We need the filler that supports the upper skin of a model rotor blade. Use radius r from the rotor axis, and y forward from the quarter-chord line. Outboard of r = 1029 everything sweeps back 30°.

The section is NACA 0012 with 86 chord, thickened to 1 mm at the trailing edge. The skin is 0.5 thick plus 0.05 of glue. The filler covers the half above the chord plane.

Neighbours:
- a spar whose rear edge lies at y = −9 to r = 400, runs straight to y = 3 at r = 540, and stays there to its end at r = 1029
- a root piece ending at r = 390
- a 5 mm nose rod centred on y = 16.4
- a tip piece from r = 1139, with a boss 12 wide reaching in to r = 1119, centred 65.8 behind the unswept line
- paste in the trailing edge, behind y = −59.5.

At 1700 rpm the tip sees 3,700 g. Yearly need: four.

At 3,700 g every gram counts, so this is rigid PMI foam of 71 kg/m³. The core weighs about 11 g and pulls outwards with some 270 N, which the glue over its whole upper face carries easily.

A flat underside on the chord plane lets me lay the sheet on a router bed and cut the curved top and the outline in one setting. Only the inner corner at the spar's end, r = 1029, must then be squared with a knife: a 6 mm cutter leaves a radius of 3 there, which would foul the spar's square corner by about 1.1. The top follows the skin 0.55 inside the blade's outline. It is about 4.7 thick at most and thins to about 0.6 at y = −59.5, where I stop and leave the edge to the paste.

The front edge follows the spar with 0.05 for glue. Past the spar's end it steps forward to y = 12.5, which leaves the swept nose rod about 0.9 of room for its bedding. The ends, and the pocket round the tip boss, have 0.1 of play so that the core never holds the skins apart.

CAD program (FreeCAD, mm):

```python
"""Upper blade core."""

import math
import FreeCAD as App
import Part
from FreeCAD import Vector

CLAMP_R = 91
ROTOR_R, CHORD, THICKNESS, TRAILING_EDGE = 1143, 86, 0.12, 1.0  # blunt trailing edge
KINK_R, SWEEP = 1029, 30
FLEXURE_W = 18
SPAR_W = 6
SPAR_TAPER = (400, 540)
SHELL_R = 360
SKIN_T = 0.5
GLUE = 0.05
CORE_R, CORE_FRONT, CORE_REAR, CORE_PLAY = 390, 12.5, -59.5, 0.1
TIP_CAP_T = 4
TRIM_BOSS_L = 24
TRIM_BOSS_W = 12
Y = Vector(0, 1, 0)
Z = Vector(0, 0, 1)
NOSE_Y = CHORD / 4


def half_depth(s):
    """Half the depth of the section at the share s of its chord."""
    naca = 5 * THICKNESS * CHORD * (0.2969 * s ** 0.5 - 0.126 * s - 0.3516 * s ** 2 + 0.2843 * s ** 3 - 0.1036 * s ** 4)
    return naca + TRAILING_EDGE / 2 * s ** 2


def swept(r):
    return -max(r - KINK_R, 0) * math.tan(math.radians(SWEEP))


def skin_line(r, inset=0.0, last=1.0):
    """The upper surface, so far inside the outline, from the nose to a share of the chord."""
    points = []
    for s in (last * (1 - math.cos(math.pi * k / 24)) / 2 for k in range(25)):
        outward = Vector(0, half_depth(s + 1e-6) - half_depth(s), CHORD * 1e-6).normalize() if s else Y
        points.append(Vector(r, NOSE_Y - CHORD * s + swept(r), half_depth(s)) - outward * inset)
    curve = Part.BSplineCurve()
    curve.interpolate(Points=points, Parameters=[float(k) for k in range(25)])
    return curve.toShape()


def along_span(section, start, end):
    """A solid that follows the sweep, from a function that gives its section at a radius."""
    radii = [start, KINK_R, end] if start < KINK_R < end else [start, end]
    return Part.makeLoft([Part.Wire(section(r)) for r in radii], True, True)


def room_in_skins(start, end):
    def section(r):
        upper = skin_line(r, SKIN_T + GLUE, 0.96)
        lower = upper.mirror(Vector(0, 0, 0), Z)
        tail = Part.makeLine(upper.valueAt(upper.LastParameter), lower.valueAt(lower.LastParameter))
        return [upper, tail, lower]

    return along_span(section, start, end)


SPAR_EDGE = [(CLAMP_R, -FLEXURE_W / 2), (SPAR_TAPER[0], -FLEXURE_W / 2), (SPAR_TAPER[1], FLEXURE_W / 2 - SPAR_W), (KINK_R, FLEXURE_W / 2 - SPAR_W)]
TIP_CAP_R, TRIM_Y = ROTOR_R - TIP_CAP_T, swept(ROTOR_R)


def on_sweep(*points):
    return [(r, y + swept(r)) for r, y in points]


def trim_boss(play=0.0):
    length, width = 2 * (TRIM_BOSS_L + play), TRIM_BOSS_W + 2 * play
    boss = Part.makeBox(length, width, CHORD, Vector(ROTOR_R - length / 2, TRIM_Y - width / 2, 0))
    upright = [e for e in boss.Edges if e.BoundBox.ZLength > CHORD / 2]
    return boss.makeFillet(3.2 + play, upright)


def core_plan():
    start, end, tip = CORE_R + CORE_PLAY, TIP_CAP_R - CORE_PLAY, KINK_R + CORE_PLAY
    spar = [(min(max(r, start) + CORE_PLAY, tip), y - GLUE) for r, y in SPAR_EDGE[1:]]
    outline = [(start, spar[0][1]), *on_sweep((start, CORE_REAR), (KINK_R, CORE_REAR), (end, CORE_REAR), (end, CORE_FRONT), (tip, CORE_FRONT)), *spar[::-1]]
    points = [Vector(x, y, 0) for x, y in outline]
    return Part.Face(Part.makePolygon(points + points[:1]))


core = core_plan().extrude(Z * CHORD)
core = core.cut(trim_boss(CORE_PLAY))
core = core.common(room_in_skins(SHELL_R, ROTOR_R))

result = core
Part.show(result)
```
